Inside a robot's sheet-metal tower, 301 mm wide, electronics need a level surface 144 mm above the tower's foot. From the tower's centre (y to the rear), the front wall is at y −87 and the rear edges at 85; each side wall has three 4.1 mm holes at y −16, placed 20, 39 and 58 mm below the surface. It carries a 0.65 kg converter on M4 screws, 176 x 50 apart about (−35, −42), and a circuit board with holes 110 x 60 apart about (15, 38), 6 mm off the surface. A cable grommet for a 40 mm hole, with a lip 48 mm across, goes at (112, 40) and an M22 coupler at (−100, 38). A nut driver 12 mm thick must reach the foot at (86, 64), (−62, 64) and (118, 64). It slides into the finished tower from above, already loaded; 200 a year; knocks reach 3 g.

The load is small, about 30 N at 3 g, so access and fitting decide the shape. It is a 2 mm aluminium 5052 sheet, laser-cut and folded down at both sides.

It is 300 mm wide, 0.5 mm clear of each wall, so it slides down the tower past coating and bend errors. The side flanges are 70 mm deep. They take all three rivets, whose 38 mm spread resists rocking, and are long enough to be drawn against the walls. In depth it runs from y −83 to 78, which leaves room for nuts on the rear edges.

Press nuts for the converter and standoffs for the board are set in the sheet, so both are screwed down from above. Three 14 mm holes let the nut driver through. The one at (118, 64) is only 24.7 mm from the grommet's centre, while lip and driver need 24 + 6 = 30 mm, so with the grommet in place the driver would run 5.3 mm into the rubber. The grommet is therefore threaded on the cables first, and pressed into the sheet only when that nut is tight. If the nut must come off later, the grommet is pulled up out of its hole again. A cable hole 8 mm further forward would spare this, but the brief puts the grommet at (112, 40).

The driver's hole also breaks into the 40 mm cable hole and leaves a gap of about 9 mm in its edge. The grommet is unsupported there, and the sheet holds it over the other 93% of the way round. The gap's two corners are rounded off in deburring, so that they don't cut the rubber.

The part in FreeCAD (millimetres):

```python
"""Lower shelf. Heights count from the floor under the robot: the tower's foot is at z = 362, the shelf's surface at 506."""

import FreeCAD as App
import Part
from FreeCAD import Vector

SHEET = 2
GROMMET_HOLE = 40
BOARD_EDGE = 5
TOWER_W = 305
INSIDE_X = TOWER_W / 2 - SHEET
LOW_SHELF = 506
SHELF_FLANGE = 70
SHELF_Y = (-83, 78)
SHELF_PLAY, SHELF_RIVET_HOLE = 0.5, 4.3  # a side, for coat and bends; the rivets draw the long flanges home
RIVET_Y, RIVET_DROPS = -16, (20, 39, 58)
INTERFACE_BOARD, INTERFACE_AT = (120, 70), (15, 38)
CONVERTER_AT = (-35, -42)
CONVERTER_HOLES = (176, 50)
FEED_AT = (112, 40)
COUPLER_AT = (-100, 38)
PRESS_NUT = {3: (4.2, 6.3, 1.5), 4: (5.4, 7.9, 2), 5: (6.4, 8.7, 2), 6: (8.7, 11, 4)}  # hole, body, height
STANDOFF_D = 4.2
EARTH_STUDS = [(x, 64) for x in (86, -62, 118)]


def pattern(place, wide, high):
    """Four places about a place."""
    return [(place[0] + x, place[1] + y) for x in (-wide / 2, wide / 2) for y in (-high / 2, high / 2)]


def pierce(piece, places, d, reach=9):
    """Holes down through the shelf's surface."""
    return piece.cut([Part.makeCylinder(d / 2, 2 * reach, Vector(x, y, LOW_SHELF - reach)) for x, y in places])


def rounded_block(half, front, back, bottom, top, radius):
    """A block across the tower, with its two long top edges rounded."""
    block = Part.makeBox(2 * half, back - front, top - bottom, Vector(-half, front, bottom))
    edges = [e for e in block.Edges
             if abs(e.CenterOfMass.z - top) < 1e-6 and abs(abs(e.CenterOfMass.x) - half) < 1e-6]
    return block.makeFillet(radius, edges)


def shelf(top, front, back):
    half, bottom = INSIDE_X - SHELF_PLAY, top - SHELF_FLANGE
    outside = rounded_block(half, front, back, bottom, top, 2 * SHEET)
    inside = rounded_block(half - SHEET, front - 1, back + 1, bottom - 1, top - SHEET, SHEET)
    # each rivet hole runs through both flanges
    rivets = [Part.makeCylinder(SHELF_RIVET_HOLE / 2, TOWER_W, Vector(-TOWER_W / 2, RIVET_Y, top - drop), Vector(1, 0, 0))
              for drop in RIVET_DROPS]
    return outside.cut(inside).cut(rivets)


plate = shelf(LOW_SHELF, *SHELF_Y)
plate = pierce(plate, pattern(CONVERTER_AT, *CONVERTER_HOLES), PRESS_NUT[4][0])
plate = pierce(plate, pattern(INTERFACE_AT, *[side - 2 * BOARD_EDGE for side in INTERFACE_BOARD]), STANDOFF_D)
plate = pierce(plate, [FEED_AT], GROMMET_HOLE)
plate = pierce(plate, [COUPLER_AT], 22.3)
plate = pierce(plate, EARTH_STUDS, 14)  # for the nut driver; one opens into the cable hole, whose grommet goes in after that nut

result = plate
Part.show(result)
```
